10 litre spray tank for a drone; 1,000 a year. Datum: centre line at ground level, nose toward -y.

- Four leg lugs, tops at z = 268, with 8 mm holes at (±140, ±140). The legs' inner edges stand about 260 mm from the centre.
- Above: body underside at z = 420, radius 148, with a nose and tail 178 wide. Arm stubs cross at 45 degrees, undersides at z = 432.
- A 138 x 228 x 62 mm, 4 kg battery lies on the tank under the body and slides out to the rear. A 25 mm strap, lengthwise round tank and battery, holds it in.
- GL 45 filler cap, vented to let air in as the tank empties, reachable from the side. GL 18 outlet, underneath.
- Pump below: M4 feet ±30 by ±32 mm round (-90, -70). Flow meter: M4 at (0, 95 ±22). Cable clip: M4 on the rear face.

At 2.3 g, liquid and battery load each lug with 80 N. It must drain almost fully and stand farm chemicals.

The battery takes the middle, so the liquid goes round it: two horns beside a channel, joined beneath the battery and at a front lip. The bay's floor is at z = 315 and leaves 4 mm each side of the battery; the lip stops it in front.

A hollow saddle has no draw for a core. Rotational moulding makes it in one piece, with a cheap mould for 1,000 a year. It asks for an even wall, here 3 mm, and generous edges, here 12 mm. HDPE suits the process and the chemicals.

The floor falls at 6.5 degrees to a central strip with a funnel-shaped sump, so the outlet lies lowest. The filler neck stands on a 45 degree shoulder.

Hollow feet 32 mm wide reach down to the lugs; each traps about 12 ml. Heat-set brass inserts take all the screws. Those in the feet have a 14 mm flange that spans the lug's 8 mm hole, so tightening does not pull them out.

The model, in CadQuery:

```python
"""Tank."""

import math
import cadquery as cq

CORNERS = (-135, -45, 45, 135)
LUG_Z = 268
TANK_WALL, TANK_EDGE, TANK_L = 3, 12, 212
KEEL_Z, KEEL_W, FLOOR_SLOPE = 274, 22, 6.5
TANK_PLAN = ((130, 212), (178, 132), (204, 42))
TANK_SHOULDER = ((171, 398), (126, 443))
HORN_SLOPE = ((128, 415), (200, 447))
CHANNEL = ((73, 315), (77, 395), (101, 443))
LIP_Z, LIP_Y = 377, -122
TANK_FOOT_AT, TANK_FOOT_X, TANK_FOOT_W, TANK_FOOT_EDGE = 140, 112, 32, 6
FILLER_Z, FILLER_D, FILLER_H, FILLER_PITCH = 391, 45, 28, 4      # DIN 168 GL 45 round thread
SUMP_D, SUMP_H, SUMP_BLEND = (48, 20), 18, 12
SPOUT_D, SPOUT_L, SPOUT_PITCH = 18, 11, 3                        # DIN 168 GL 18 round thread
PUMP_AT = (-90, -70)
PUMP_FEET = (30, 32)
METER_Y, METER_FEET = 95, 22
CABLE_CLIP_AT = (-98, 345)
INSERT = {4: (6.3, 5.6, 8), 5: (7.1, 6.4, 9.5)}                  # heat-set inserts: over the knurl, hole, length
FOOT_FLANGE, FLANGE_PLAY = (14, 1), 0.3                          # a foot insert's flange spans the lug's wide hole and takes the screw's pull


def mix(a, b, t):
    return a + (b - a) * t


def sin(a):
    return math.sin(math.radians(a))


def cos(a):
    return math.cos(math.radians(a))


def tan(a):
    return math.tan(math.radians(a))


def fourfold(x, y):
    return [(x, y), (-x, y), (-x, -y), (x, -y)]


def post(d, z0, z1):
    """A round boss or core pin of diameter d from z0 to z1."""
    return cq.Solid.makeCylinder(d / 2, abs(z1 - z0), cq.Vector(0, 0, z0), cq.Vector(0, 0, math.copysign(1, z1 - z0)))


def spun(profile):
    """A profile of (radius, height) revolved about z."""
    return cq.Workplane("XZ").polyline(profile).close().revolve(360, (0, 0, 0), (0, 1, 0)).val()


def side_facet(a, b):
    """The plane through two points (x, z) that faces to the right of the way from a to b."""
    return cq.Vector(a[0], 0, a[1]), cq.Vector(b[1] - a[1], 0, a[0] - b[0]).normalized()


def end_facet(a, b):
    """The same for two points (y, z)."""
    return cq.Vector(0, a[0], a[1]), cq.Vector(0, b[1] - a[1], a[0] - b[0]).normalized()


def corner_facet(a, b, z, lean):
    """An upright plane through two points (x, y) at height z that faces to the left of their way, and leans in above."""
    flat = cq.Vector(a[1] - b[1], b[0] - a[0], 0).normalized()
    return cq.Vector(a[0], a[1], z), flat * cos(lean) + cq.Vector(0, 0, sin(lean))


def mirrored(facets, *axes):
    for axis in axes:
        flip = lambda v: cq.Vector(-v.x, v.y, v.z) if axis == "x" else cq.Vector(v.x, -v.y, v.z)
        facets = [*facets, *((flip(p), flip(n)) for p, n in facets)]
    return facets


def hull(facets):
    """The solid behind all facets."""
    body = cq.Workplane("XY").box(1500, 1500, 1500)
    for point, normal in facets:
        body = body.cut(cq.Workplane(cq.Plane(point, None, normal)).rect(4000, 4000).extrude(4000))
    return body


def floor_z(x):
    return KEEL_Z + max(abs(x) - KEEL_W, 0) * tan(FLOOR_SLOPE)


TANK_LEAN, CORNER_LEAN = 2.5, 6.5
TANK_FLOOR = [(cq.Vector(0, 0, KEEL_Z), cq.Vector(0, 0, -1)), *mirrored([side_facet((KEEL_W, KEEL_Z), (200, floor_z(200)))], "x")]
TANK_ENDS = mirrored([corner_facet((0, TANK_L), TANK_PLAN[0], 290, TANK_LEAN + 1.5)], "y")
SHOULDER_AT, SHOULDER_WAY = side_facet(*TANK_SHOULDER)
FILLER_X = mix(TANK_SHOULDER[0][0], TANK_SHOULDER[1][0], (FILLER_Z - TANK_SHOULDER[0][1]) / (TANK_SHOULDER[1][1] - TANK_SHOULDER[0][1]))
FILLER_SEAT = cq.Location(cq.Plane(cq.Vector(FILLER_X, 0, FILLER_Z), cq.Vector(0, 1, 0), SHOULDER_WAY))
PUMP_SEAT = cq.Location((*PUMP_AT, floor_z(PUMP_AT[0])), (0, FLOOR_SLOPE, 0))
METER = cq.Location((0, METER_Y, KEEL_Z))
REAR_AT, REAR_WAY = TANK_ENDS[0]
CABLE_CLIP = cq.Location(cq.Plane(
    REAR_AT + cq.Vector(CABLE_CLIP_AT[0], (REAR_AT.z - CABLE_CLIP_AT[1]) * REAR_WAY.z / REAR_WAY.y, CABLE_CLIP_AT[1] - REAR_AT.z),
    cq.Vector(-1, 0, 0),
    REAR_WAY * -1,
))
PUMP_SCREWS, METER_SCREWS = fourfold(*PUMP_FEET), [(0, s * METER_FEET) for s in (-1, 1)]
TANK_FEET = [
    cq.Location((math.copysign(TANK_FOOT_AT, cos(a)), math.copysign(TANK_FOOT_AT, sin(a)), LUG_Z), (0, 0, 0 if cos(a) > 0 else 180))
    for a in CORNERS
]
FIXINGS = [
    *(PUMP_SEAT * cq.Location((x, y, 0)) for x, y in PUMP_SCREWS),
    *(METER * cq.Location((x, y, 0)) for x, y in METER_SCREWS),
    CABLE_CLIP,
]
POCKETS = [*((5, place) for place in TANK_FEET), *((4, place) for place in FIXINGS)]
SPOUT_END, POCKET_SPARE = KEEL_Z - SUMP_H - SPOUT_L, 1
THREAD_DEPTH = 0.4
THREAD_TURNS = 2
TANK_BLEND = 2
FILLER_CORE, SPOUT_CORE = FILLER_D - 2 * THREAD_DEPTH * FILLER_PITCH, SPOUT_D - 2 * THREAD_DEPTH * SPOUT_PITCH
FILLER_BORE, SPOUT_BORE = 36, 10
MOUTH, OUTLET = FILLER_SEAT * cq.Location((0, 0, FILLER_H)), cq.Location((0, 0, SPOUT_END), (0, 0, -35))


def saddle_body():
    """A faceted saddle: two horns beside a channel, and a battery bay behind the front lip."""
    walls = mirrored([corner_facet(a, b, 305, lean) for a, b, lean in zip(TANK_PLAN, TANK_PLAN[1:], (CORNER_LEAN, TANK_LEAN))], "x", "y")
    sides = mirrored([corner_facet(TANK_PLAN[2], (TANK_PLAN[2][0], 0), 305, TANK_LEAN), (SHOULDER_AT, SHOULDER_WAY)], "x")
    saddle = [(cq.Vector(0, 0, HORN_SLOPE[0][1]), cq.Vector(0, 0, -1)), *mirrored([end_facet(*HORN_SLOPE)], "y")]
    lower, upper = (mirrored([side_facet(a, b)], "x") for a, b in zip(CHANNEL, CHANNEL[1:]))
    lip, bay = ((cq.Vector(0, 0, z), cq.Vector(0, 0, -1)) for z in (LIP_Z, CHANNEL[0][1]))
    body = hull([*TANK_FLOOR, *TANK_ENDS, *walls, *sides])
    for facets in (saddle, [*lower, lip], [*upper, lip], [*lower, bay, end_facet((LIP_Y, LIP_Z), (LIP_Y + 3, CHANNEL[0][1]))]):
        body = body.cut(hull(facets))
    return body.edges().fillet(TANK_EDGE)


def flared(profile, corner, radius):
    """A profile of (radius, height) with one of its corners rounded, revolved about z."""
    sketch = (
        cq.Sketch()
        .polygon([*profile, profile[0]])
        .vertices(cq.selectors.NearestToPointSelector((*profile[corner], 0)))
        .fillet(radius)
    )
    return cq.Workplane("XZ").placeSketch(sketch).revolve(360, (0, 0, 0), (0, 1, 0)).val()


def sump_body(inset):
    """A funnel that flows out of the floor and ends in the outlet's spout."""
    (top, tip), low = (d / 2 for d in SUMP_D), KEEL_Z - SUMP_H
    lean = math.degrees(math.atan2(top - tip, SUMP_H))
    flank, spout, rim = lambda z: tip + (z - low) * tan(lean) - inset / cos(lean), SPOUT_CORE / 2 - inset, top + 2 * SUMP_BLEND
    waist, brim = low + (spout - flank(low)) / tan(lean), floor_z(rim) + inset + 0.3
    tail = [(spout, SPOUT_END + inset), (spout, waist)] if inset > 0 else [(flank(low - 5), low - 5)]
    return flared([(0, tail[0][1]), *tail, (flank(KEEL_Z + inset), KEEL_Z + inset), (rim, brim), (0, brim)], -3, SUMP_BLEND + inset)


def tank_foot_body(inset):
    """A hollow foot that stands on a leg's lug."""
    reach = TANK_FOOT_X + TANK_FOOT_W / 2 - TANK_FOOT_AT
    width, top = TANK_FOOT_W - 2 * inset, floor_z(TANK_FOOT_AT) - LUG_Z + 8
    return (
        cq.Workplane(cq.Plane(cq.Vector(0, 0, top), cq.Vector(1, 0, 0), cq.Vector(0, 0, -1)))
        .center(reach / 2, 0)
        .slot2D(abs(reach) + width, width)
        .extrude(top - inset, taper=2)
        .faces("<Z")
        .edges()
        .fillet(TANK_FOOT_EDGE - inset)
        .val()
    )


def insert_pocket(d, wall):
    """The mould's round-ended pin for an insert's pocket, with the wall that melts onto it."""
    r, depth = d / 2 + wall, INSERT[d][2] + POCKET_SPARE + 1.2 + wall
    return flared([(0, -1), (r + 0.4, -1), (r, depth), (0, depth)], 2, r - 0.2)


def flange_seat(wall):
    """The collar of a foot's pin, which sinks the insert's flange flush, with the wall that melts onto it."""
    r, depth = FOOT_FLANGE[0] / 2 + FLANGE_PLAY + wall, FOOT_FLANGE[1] + wall
    return flared([(0, -1), (r + 0.2, -1), (r, depth), (0, depth)], 2, FLANGE_PLAY + wall)


def drilled_pocket(d):
    r, depth = INSERT[d][1] / 2, INSERT[d][2] + POCKET_SPARE
    return spun([(0, -1), (r, -1), (r, depth), (0, depth + r / tan(60))])


def threaded_neck(core, pitch, length, turns):
    """From its mouth downward, with the turns of a coarse thread."""
    root, crest = core / 2 - 0.2 * pitch, core / 2 + THREAD_DEPTH * pitch
    foot, top = 0.34 * pitch, 0.12 * pitch
    turn = (
        cq.Workplane("XZ")
        .polyline([(root, -foot), (crest, -top), (crest, top), (root, foot)])
        .close()
        .sweep(cq.Wire.makeHelix(pitch, pitch, root), isFrenet=True)
    )
    neck = cq.Workplane(obj=post(core, 0, -length)).rotate((0, 0, 0), (0, 0, 1), 45)
    for k in range(turns):
        neck = neck.union(turn.translate((0, 0, -(k + 1.6) * pitch)))
    return neck.val()


def shrunk(body, inset):
    """The body with all its faces moved in by inset."""
    shells = body.solids().val().shell([], -inset).Shells()
    inner = min(shells, key=lambda s: s.BoundingBox().DiagonalLength)
    return cq.Workplane(obj=cq.Solid.makeSolid(inner))


def blended(body, part, radius):
    """The body with the part joined to it, and the seam between them rounded."""
    old = cq.Compound.makeCompound([*body.edges().vals(), *part.Edges()])

    def is_seam(edge):
        return cq.Vertex.makeVertex(*edge.positionAt(0.5).toTuple()).distance(old) > 0.001

    return body.union(part).edges().filter(is_seam).fillet(radius)


def tank_body(inset):
    """The outside, or with its wall for inset the room for the liquid."""
    body = saddle_body()
    if inset:
        body = shrunk(body, inset)
        neck = post(FILLER_CORE - 2 * inset, -inset, -FILLER_H - 2 * TANK_WALL)
    else:
        neck = threaded_neck(FILLER_CORE, FILLER_PITCH, FILLER_H + TANK_WALL, THREAD_TURNS)
    foot = tank_foot_body(inset)
    for part in (*(foot.moved(place) for place in TANK_FEET), neck.moved(MOUTH)):
        body = blended(body, part, TANK_BLEND + inset)
    body = body.union(sump_body(inset))
    if not inset:
        spout = threaded_neck(SPOUT_CORE, SPOUT_PITCH, SPOUT_L + 4, THREAD_TURNS)
        body = body.union(spout.moved(OUTLET * cq.Location((0, 0, 0), (180, 0, 0))))
    return (
        body
        .cut(cq.Compound.makeCompound([insert_pocket(d, inset).moved(place) for d, place in POCKETS]))
        .cut(cq.Compound.makeCompound([flange_seat(inset).moved(place) for place in TANK_FEET]))
    )


def make_tank():
    return (
        tank_body(0)
        .cut(tank_body(TANK_WALL))
        .cut(post(FILLER_BORE, 1, -FILLER_H).moved(MOUTH))
        .cut(post(SPOUT_BORE, -1, SPOUT_L + 5).moved(OUTLET))
        .cut(cq.Compound.makeCompound([drilled_pocket(d).moved(place) for d, place in POCKETS]))
    )


result = make_tank()
```
